- Job: close the back of a dashboard robot's case, carry its speaker and hold its helmet on. 50,000 a year, -20 to 70 °C.
- Datum: middle of the underside, z up, back toward +y. Skin radius 21.85, narrowing 1° to z = 31, then a dome to 44.6.
- Front half: seam at y = 0, lip 0.65 to 1.2 inside the skin, 0.6 long.
- Inner frame's rear face at y = 1.2, clamped by four 1.7 x 6 screws (heads 3.2) at x = ±17.1, z = 5.4 and 31. Tips reach y = -3.8.
- Helmet: bore 0.2 off the skin; windows 4.6 wide at x = ±12.3 with sills at z = 11.1; rear notch 16.4 wide, 9.4 high. It must sit without rattle or turning, and pull off below 15 N.
- USB-C socket 8.94 x 3.26 at z = 5.23, mouth at y = 21.05; its board ends at y = 20.
- Speaker 20 x 4 at z = 20.3, facing back, wholly behind y = 10. A foam ring 0.5 thick, adhesive on both faces, holds it to its seat.
- Button reached by a pin at x = -9.3, z = 4.3.

The helmet needs a spring that survives many bends, so the shell is injection moulded in PC and the spring is part of its wall. A 1 mm slot frees a tongue 4 mm wide on each rear quarter. Its ridge stands 0.8 mm proud with 45° ramps. It bends 0.6 mm as the helmet passes and stays bent 0.3 mm on the sill, which pulls the helmet down. Both ends of the slot, beside the tongue's root at x = ±18.3, are rounded to a 0.5 mm radius, because PC can crack from a sharp corner there under repeated bending. Two 1.2 mm keys fit the notch with 0.1 mm play and stop it turning.

Slots, holes and screw wells all run along y, so the tool needs no slides. The screw tubes have 1.0 mm floors, which leaves the heads at y = 2.2 and the tips at -3.8.

The wall round the USB socket is flat on both sides, from y = 20.15 to 21.2, so a plug's grip comes close enough to seat. The opening leaves 0.25 mm round the socket. The speaker drops into a 20.2 mm ring, and five slots let its sound out.

The model, in CadQuery:

```python
"""Rear shell."""

import math
import cadquery as cq

DRAFT = 0.6
WALL = 1.2
CHAMFER = 0.4  # lead-in of seats and pockets
CORE_R = 21.85
CORE_TAPER = 1
SHOULDER_Z = 31
CROWN_Z = 44.6
DOME_FULLNESS = 0.56
SEAM = 0.1  # reveal between the shells, whose bosses clamp the chassis
LIP_T, LIP_L, LIP_PLAY = 0.55, 0.6, 0.1
VENT_X, VENT_ZS, VENT_D = 16.4, (20.4, 22.7, 25), 1.2  # on both rear quarters
KEY_W, KEY_H, KEY_Y, KEY_Z, KEY_L, KEY_PLAY = 1.2, 6, 22, 4, 2.5, 0.1  # keys in the helmet's notch
CLEAR_D = 2.1
TUBE_D, TUBE_BORE, TUBE_FLOOR = 5.7, 3.6, 1.0
CASE_SCREW_X, CASE_SCREW_ZS = 17.1, (5.4, 31)
CASE_SCREWS = [(side * CASE_SCREW_X, z) for z in CASE_SCREW_ZS for side in (-1, 1)]
HELMET_GAP = 0.2
NOTCH_W, NOTCH_H = 16.4, 9.4  # clears a USB-C plug's grip of 12.35 x 6.5
CATCH_Z, TONGUE_W, TONGUE_XS, TONGUE_SLOT, TONGUE_Y = 11.6, 4, (10.8, 18.3), 1.0, 8
BEAD_BITE, BEAD_W, BEAD_X, BEAD_L, BEAD_SUNK = 0.6, 2.4, 12.3, 2.6, 0.2
BOARD_T = 1.0
CHARGE_Z = 2.6
OFF_BUTTON, PINHOLE_D, PINHOLE_Z = (-9.3, 14.65, 180), 1.2, CHARGE_Z + BOARD_T + 0.7  # pressed with a pin, it cuts the cell off
USB_W = 8.94
USB_H = 3.26
USB_Z, USB_PLAY = CHARGE_Z + BOARD_T + USB_H / 2, 0.25
USB_FLAT_W, USB_WALL_YS = 12.4, (20.15, 21.2)  # the board stops on its inside; a seated plug's grip stands 0.45 off the socket's mouth
PLATE_T = 1.2
SPEAKER_Z, SEAT_Y, SEAT_D, RING_BORE, RING_T, RING_H = 20.3, 17, 17.6, 20.2, 1.0, 1.8
GRILLE_SLOTS, GRILLE_W, GRILLE_PITCH = (10, 14, 15, 14, 10), 1.4, 2.7


def forward(y):
    """Workplane across the core at y; it extrudes toward the face."""
    return cq.Workplane(cq.Plane((0, y, 0), (1, 0, 0), (0, -1, 0)))


def rearward(y):
    """Workplane across the core at y; it extrudes toward the back."""
    return cq.Workplane(cq.Plane((0, y, 0), (-1, 0, 0), (0, 1, 0)))


def rise(run, angle=DRAFT):
    return abs(run) * math.tan(math.radians(angle))


def core_radius(z):
    return CORE_R - z * math.tan(math.radians(CORE_TAPER))


def bullet_section(plane, inset, floor):
    """Half the upright section of the core, inset from its skin and open along the axis."""
    r0, r1 = core_radius(floor) - inset, core_radius(SHOULDER_Z) - inset
    top = CROWN_Z - inset
    handle = DOME_FULLNESS * (top - SHOULDER_Z)
    return (
        cq.Workplane(plane)
        .moveTo(0, floor)
        .lineTo(r0, floor)
        .lineTo(r1, SHOULDER_Z)
        .bezier(
            [
                (core_radius(SHOULDER_Z + handle) - inset, SHOULDER_Z + handle),
                (DOME_FULLNESS * r1, top),
                (0, top),
            ],
            includeCurrent=True,
        )
    )


def bullet(inset, floor=-1):
    """The core as a solid of revolution, inset from its skin."""
    return bullet_section("XZ", inset, floor).close().revolve(360, (0, 0, 0), (0, 1, 0))


def shell_half(inset, start, end):
    """The core between two y, inset from its skin, on a floor that is drafted from the seam."""
    return (
        cq.Workplane("YZ")
        .polyline([(start, inset), (end, inset + rise(end - start)), (end, CROWN_Z + 1), (start, CROWN_Z + 1)])
        .close()
        .extrude(CORE_R + 1, both=True)
        .intersect(bullet(inset))
    )


def seam_outline(inset):
    return cq.Sketch().face(bullet_section("XY", inset, inset).mirrorY().val()).clean()


def screw_slots(y, width):
    """Drafted slots from the case screws out through the side walls."""
    return (
        rearward(y)
        .pushPoints([(x + math.copysign(width, x), z) for x, z in CASE_SCREWS])
        .slot2D(3 * width, width)
        .extrude(CORE_R, taper=-DRAFT)
    )


def screw_tubes():
    """The rear shell's four bosses, each joined to the side wall over its whole length; the heads' wells hollow them."""
    return screw_slots(PLATE_T, TUBE_D).intersect(bullet(WALL / 2))


def beads():
    """The ridges of both catches, with ramps of 45 degrees."""
    tip, root = core_radius(CATCH_Z) + HELMET_GAP + BEAD_BITE, core_radius(CATCH_Z) - BEAD_SUNK
    crest = BEAD_W / 2 - (tip - root)
    return (
        cq.Workplane("XZ")
        .polyline([(root, CATCH_Z - BEAD_W / 2), (tip, CATCH_Z - crest), (tip, CATCH_Z + crest), (root, CATCH_Z + BEAD_W / 2)])
        .close()
        .revolve(90, (0, 0, 0), (0, 1, 0))
        .intersect(cq.Workplane("XY", origin=(BEAD_X, 0, CATCH_Z)).box(BEAD_L, 3 * CORE_R, 2 * BEAD_W))
        .mirror("YZ", union=True)
    )


def grille():
    """Sound slots, alike in rear shell and helmet"""
    slots = rearward(SEAT_Y)
    for row, length in enumerate(GRILLE_SLOTS):
        slots = slots.moveTo(0, SPEAKER_Z + (row - len(GRILLE_SLOTS) // 2) * GRILLE_PITCH).slot2D(length, GRILLE_W)
    return slots.extrude(6)


def screw_wells(width=TUBE_BORE, floor=TUBE_FLOOR):
    """The heads' wells, open to the side so that no feather edge is left."""
    return screw_slots(PLATE_T + floor, width)


def tongue_slots():
    tip, root = TONGUE_XS
    depth = CORE_R - TONGUE_Y
    tongue = (
        rearward(TONGUE_Y)
        .moveTo((tip + root + 1) / 2, CATCH_Z)
        .rect(root + 1 - tip, TONGUE_W)
        .extrude(depth)
        .edges("|Y")
        .fillet(TONGUE_SLOT / 4)
    )
    sides = (
        rearward(TONGUE_Y)
        .pushPoints([((tip + root) / 2, CATCH_Z + side * (TONGUE_W + TONGUE_SLOT) / 2) for side in (-1, 1)])
        .slot2D(root - tip, TONGUE_SLOT)  # ends in a full round, so that the tongue's root doesn't crack
        .extrude(depth)
    )
    return (
        rearward(TONGUE_Y)
        .moveTo((tip + root) / 2 - TONGUE_SLOT, CATCH_Z)
        .rect(root - tip, TONGUE_W + 2 * TONGUE_SLOT)
        .extrude(depth)
        .edges("|Y")
        .fillet(TONGUE_SLOT / 4)
        .cut(tongue)
        .union(sides)
        .mirror("YZ", union=True)
    )


def speaker_ring():
    def disc(y, radius, depth, taper=0):
        return rearward(y).moveTo(0, SPEAKER_Z).circle(radius).extrude(depth, taper=taper)

    front = SEAT_Y - RING_H
    return (
        disc(front, RING_BORE / 2 + RING_T, CORE_R - front, -DRAFT)
        .cut(disc(front, RING_BORE / 2, RING_H))
        .cut(disc(front, RING_BORE / 2 + CHAMFER, CHAMFER, 45))
        .cut(disc(SEAT_Y, SEAT_D / 2, CORE_R - SEAT_Y + 1, DRAFT))
        .intersect(bullet(WALL / 2))
    )


def usb_opening(y, margin=0):
    """For a USB Type-C receptacle"""
    play = USB_PLAY + margin
    return rearward(y).moveTo(0, USB_Z).slot2D(USB_W + 2 * play, USB_H + 2 * play)


shell = shell_half(0, SEAM, CORE_R + 1)

# keys
shell = shell.union(
    forward(KEY_Y)
    .pushPoints([(side * ((NOTCH_W - KEY_W) / 2 - KEY_PLAY), KEY_Z) for side in (-1, 1)])
    .slot2D(KEY_H, KEY_W, 90)
    .extrude(KEY_L)
)
shell = shell.cut(shell_half(WALL, SEAM, CORE_R))

# rebate for the lip
shell = shell.cut(rearward(0).placeSketch(seam_outline(WALL - LIP_T - LIP_PLAY)).extrude(LIP_L + LIP_PLAY))

shell = shell.union(screw_tubes()).cut(screw_wells())
shell = shell.cut(rearward(PLATE_T).pushPoints(CASE_SCREWS).circle(CLEAR_D / 2).extrude(TUBE_FLOOR))
shell = shell.union(speaker_ring())

usb_wall = (
    rearward(USB_WALL_YS[0])
    .moveTo(0, (WALL + NOTCH_H) / 2)
    .rect(USB_FLAT_W, NOTCH_H - WALL)
    .extrude(WALL)
    .intersect(bullet(WALL / 3))
)
shell = shell.union(usb_wall)

shell = (
    shell.cut(grille())
    .cut(usb_opening(SEAT_Y).extrude(6))
    .cut(rearward(SEAT_Y).moveTo(-OFF_BUTTON[0], PINHOLE_Z).circle(PINHOLE_D / 2).extrude(6))
    .cut(usb_opening(USB_WALL_YS[0] - CHAMFER, 2 * CHAMFER).extrude(2 * CHAMFER, taper=45))
)

# the plug's grip comes up to this flat
shell = shell.cut(
    rearward(USB_WALL_YS[1]).moveTo(0, (NOTCH_H - 1) / 2).rect(USB_FLAT_W, NOTCH_H + 1).extrude(1)
)

shell = shell.cut(
    rearward(8)
    .pushPoints([(side * VENT_X, z) for side in (-1, 1) for z in VENT_ZS])
    .circle(VENT_D / 2)
    .extrude(8)
)
shell = shell.cut(tongue_slots()).union(beads())

result = shell
```
